- Job: joins a soft gripper to a robot arm. It carries the gripping hand, two feet of a cup holder and three hose unions.
- Datum: centre of the arm's flange face; z away from the arm, x to the rear.
- Flange: rim 63 h8, free for 5 mm; four M6 on a 50 mm circle at 45 degrees, tightened to 8 N m; a 6 mm pin, 4 mm proud, at x 25.
- Metal sleeves, 9 mm outside and 9 mm long, line the screws. They also pass through the feet, 3 mm thick, whose soles lie at z 6.
- Each foot has two tongues, 3 x 3 mm, at x ±5.5, reaching in to 13.5 mm from the axis.
- Hand: two legs, 10 (x) x 9 mm and 13 long, at y ±14.5, hanging from z 43; an M3 thread in each rear face at z 35.5.
- Unions: M5, 7 mm hexagon, along y, at x/z 17.5/20, 26/14 and 21.5/30. Each screws into a heat-set M5 insert, 6 mm long, for a 6 mm hole.
- Load: 12 N sideways at z 157, through the legs.
- Ten a year; keep it light.

Ten a year, with pockets and sockets on several sides, suits a print in ASA. It is printed upright, with supports under the disc and in the pedestal.

The disc is 70 mm across. Its recess, 63.3 mm wide and 4 mm deep, centres on the flange's rim and leaves a 3.35 mm wall. The pin's hole is 6.3 mm wide and 4.5 mm deep. The sleeves take the screws' preload, so the plastic doesn't.

A pedestal flares to 14 x 51 mm to take both legs. The load gives 12 N x 114 mm = 1.4 N m at its top, so ribs of 6 and 5 mm run down to the disc's edge. The leg sockets have 0.3 mm of play along x, all in front, because the screws draw the legs against the rear wall. A flat 7 mm pad seats each screw head on the sloping wall.

Pedestal, disc and front rib are hollow, with 1.6 mm walls. The unions sit in the rear rib, which stays solid. A 12 mm spot face round each clears a 7 mm nut driver.

The model, in CadQuery:

```python
"""Base. Here z starts at the disc's lower rim, 4 mm nearer the arm than the flange's face, so each z is 4 mm more than from that face."""

from math import cos, radians, sin
import cadquery as cq

FIT = 0.3  # play between printed pieces
LEAD = 0.5  # lead-in chamfers
FAR = 120  # length of through cuts
DISC_D, DISC_T = 70, 10
REGISTER_D, FLANGE_Z = 63 + FIT, 4  # the flange's 63 h8 rim centres the base in this recess
BOLT_CIRCLE = 50
DOWEL_HOLE, DOWEL_DEPTH = 6 + FIT, 4.5  # for the flange's 6 mm pin
PEDESTAL_FOOT = (9, 16, 14)  # half depth at the corners, half width, half depth in the middle
PEDESTAL_TOP = (14, 51)
RIM_Z, PEDESTAL_Z = 43.5, 47
RIB_T, RIB_TOP = 6, (7, PEDESTAL_Z)
SIDE_RIB_T, SIDE_RIB_TOP = 5, (19, 43)
POST_X, POST_W = 13, 11
BASE_WALL = 1.6  # pedestal, disc and front rib are hollow from below
DISC_POCKET_R, DISC_WEB, BOLT_BOSS, DOWEL_BOSS = (17.5, REGISTER_D / 2), 1.6, 12.5, 9.5
PASSAGE_Y, PASSAGE_Z, PASSAGE_D = 13.5, 26.5, 5
PORTS = {"cup": (17.5, 24), "fingers": (26, 18), "palm": (21.5, 34)}  # x, z in the rear rib; their three unequal pitches let the hoses' common plug go on in one way only
PORT_BOSS = 10
PORT_SPOT = 12  # room round each port for the 7 mm nut driver and the insert's hot tip
SEAT = (10, 47)
SEAT_LEG, SEAT_LEG_Y = (9, 13), 14.5  # width, length
LEG_SCREW_Z, LEG_SCREW_GRIP = 39.5, 2.5  # a screw through the pedestal's rear wall holds each leg
LEG_SCREW_PAD = 7  # gives each head a whole, square seat on the sloping wall
FOOT_T = 3
TONGUE_X, TONGUE_W, TONGUE_Y = 5.5, 3, (13.5, 18)  # two tongues locate each sole in the pedestal's wall
M3_HOLE = 3.4
M3_HEAD = 6
M3_HEAD_H = 3
PORT_INSERT = (5, 6, RIB_T)
LIMITER = (9, 6.4, 9)
SIDES = (1, -1)
BOLTS = [(sx * BOLT_CIRCLE / 2 * cos(radians(45)), sy * BOLT_CIRCLE / 2 * sin(radians(45))) for sy in SIDES for sx in SIDES]
LEG_PLACES = [(s * SEAT_LEG_Y, LEG_SCREW_Z) for s in SIDES]  # y, z
PORT_PLACES = list(PORTS.values())


def between(rows, at):
    """The value at a place, on straight lines through the rows."""
    (a, p), (b, q) = next((pair for pair in zip(rows, rows[1:]) if at <= pair[1][0]), rows[-2:])
    return p + (q - p) * (at - a) / (b - a)


def pedestal_foot(grow):
    """The pedestal's outline on the disc, grown all round."""
    corner, half, belly = (size + grow for size in PEDESTAL_FOOT)
    return (
        cq.Workplane("XY", origin=(0, 0, DISC_T))
        .moveTo(-corner, -half)
        .lineTo(corner, -half)
        .threePointArc((belly, 0), (corner, half))
        .lineTo(-corner, half)
        .threePointArc((-belly, 0), (-corner, -half))
        .close()
    )


def pedestal(grow):
    """The pedestal from the disc to under its rim, grown all round."""
    return (
        pedestal_foot(grow)
        .workplane(offset=RIM_Z - DISC_T)
        .rect(*(size + 2 * grow for size in PEDESTAL_TOP))
        .loft(ruled=True)
    )


def pedestal_room():
    wide, long = SEAT_LEG
    inner = SEAT_LEG_Y - wide / 2 - BASE_WALL
    leg_walls = (
        cq.Workplane("XY", origin=(0, 0, PEDESTAL_Z - long))
        .pushPoints([(0, s * (inner + FAR / 2)) for s in SIDES])
        .rect(FAR, FAR)
        .extrude(FAR)
    )
    return pedestal(-BASE_WALL).union(pedestal_foot(-BASE_WALL).extrude(-DISC_T)).cut(leg_walls)


toe = DISC_D / 2 - FIT
base = cq.Workplane("XY").circle(DISC_D / 2).extrude(DISC_T).faces("<Z").edges().chamfer(FIT)
base = base.union(pedestal(0))
base = base.union(cq.Workplane("XY", origin=(0, 0, RIM_Z)).rect(*PEDESTAL_TOP).extrude(PEDESTAL_Z - RIM_Z))
for plane, thick, (top, high) in (("XZ", RIB_T, RIB_TOP), ("YZ", SIDE_RIB_T, SIDE_RIB_TOP)):
    rib = (
        cq.Workplane(plane)
        .polyline([(-toe, DISC_T), (toe, DISC_T), (top, high), (-top, high)])
        .close()
        .extrude(thick / 2, both=True)
    )
    base = base.union(rib)

shoulder = between([RIB_TOP, (toe, DISC_T)], POST_X)
posts = (
    cq.Workplane("XZ")
    .polyline([(-POST_X, DISC_T), (POST_X, DISC_T), (POST_X, shoulder), RIB_TOP, (-RIB_TOP[0], PEDESTAL_Z), (-POST_X, shoulder)])
    .close()
    .extrude(POST_W / 2, both=True)
)
port_boss = cq.Workplane("XZ").polyline(PORT_PLACES).close().offset2D(PORT_BOSS / 2).extrude(RIB_T / 2, both=True)
leg_pads = (
    cq.Workplane("YZ", origin=(SEAT[0] / 2, 0, 0))
    .pushPoints(LEG_PLACES)
    .circle(LEG_SCREW_PAD / 2)
    .extrude(LEG_SCREW_GRIP)
)
base = base.union(posts).union(port_boss).union(leg_pads).cut(pedestal_room())

near, far = POST_X + BASE_WALL, toe - 2 * BASE_WALL
high = between([RIB_TOP, (toe, DISC_T)], near + 2 * BASE_WALL)
rib_room = (
    cq.Workplane("XZ")
    .polyline([(-far, FLANGE_Z), (-near, FLANGE_Z), (-near, high), (-far, DISC_T)])
    .close()
    .extrude(RIB_T / 2 - BASE_WALL, both=True)
)
base = base.cut(rib_room)
base = base.cut(cq.Workplane("XY").circle(REGISTER_D / 2).extrude(FLANGE_Z))
base = base.faces("<Z").edges(cq.selectors.RadiusNthSelector(0)).chamfer(LEAD)

disc_pockets = (
    cq.Sketch()
    .circle(DISC_POCKET_R[1])
    .circle(DISC_POCKET_R[0], mode="s")
    .rect(DISC_WEB, DISC_D, mode="s")
    .parray(BOLT_CIRCLE / 2, 45, 360, len(BOLTS))
    .rect(BOLT_CIRCLE / 2, BOLT_BOSS, mode="s")
    .reset()
    .push([(BOLT_CIRCLE / 2, 0)])
    .rect(BOLT_CIRCLE / 2, DOWEL_BOSS, mode="s")
    .reset()
)
base = base.cut(
    cq.Workplane("XY", origin=(0, 0, FLANGE_Z)).placeSketch(disc_pockets).extrude(DISC_T - BASE_WALL - FLANGE_Z)
)

tongues = (
    cq.Workplane("XY", origin=(0, 0, DISC_T))
    .pushPoints([(s * TONGUE_X, 0) for s in SIDES])
    .rect(TONGUE_W + FIT, 2 * TONGUE_Y[1])
    .extrude(FOOT_T + FIT)
)
seat_legs = (
    cq.Workplane("XY", origin=(-FIT / 2, 0, PEDESTAL_Z))  # the screws draw the legs against the rear wall
    .pushPoints([(0, s * SEAT_LEG_Y) for s in SIDES])
    .rect(SEAT[0] + FIT, SEAT_LEG[0] + FIT)
    .extrude(-(SEAT_LEG[1] + LEAD))
)
base = base.cut(tongues).cut(seat_legs)

base = (
    base.copyWorkplane(cq.Workplane("YZ", origin=(SEAT[0] / 2 + LEG_SCREW_GRIP + M3_HEAD_H, 0, 0)))
    .pushPoints(LEG_PLACES)
    .cboreHole(M3_HOLE, M3_HEAD, M3_HEAD_H, LEG_SCREW_GRIP + M3_HEAD_H)
)
base = (
    base.copyWorkplane(cq.Workplane("XY", origin=(0, 0, DISC_T)))
    .pushPoints(BOLTS)
    .cskHole(LIMITER[0], LIMITER[0] + 2 * LEAD, 90, DISC_T)
)
base = (
    base.copyWorkplane(cq.Workplane(cq.Plane((BOLT_CIRCLE / 2, 0, FLANGE_Z), (1, 0, 0), (0, 0, -1))))
    .pushPoints([(0, 0)])
    .cskHole(DOWEL_HOLE, DOWEL_HOLE + 2 * LEAD, 90, DOWEL_DEPTH)
)
passages = (
    cq.Workplane("YZ")
    .pushPoints([(s * PASSAGE_Y, PASSAGE_Z) for s in SIDES])
    .circle(PASSAGE_D / 2)
    .extrude(DISC_D / 2, both=True)
)
base = base.cut(passages)
base = (
    base.copyWorkplane(cq.Workplane("XZ", origin=(0, -RIB_T / 2 - POST_W / 2, 0)))
    .pushPoints(PORT_PLACES)
    .cboreHole(PORT_INSERT[1], PORT_SPOT, POST_W / 2, POST_W / 2 + RIB_T)
)

result = base
```
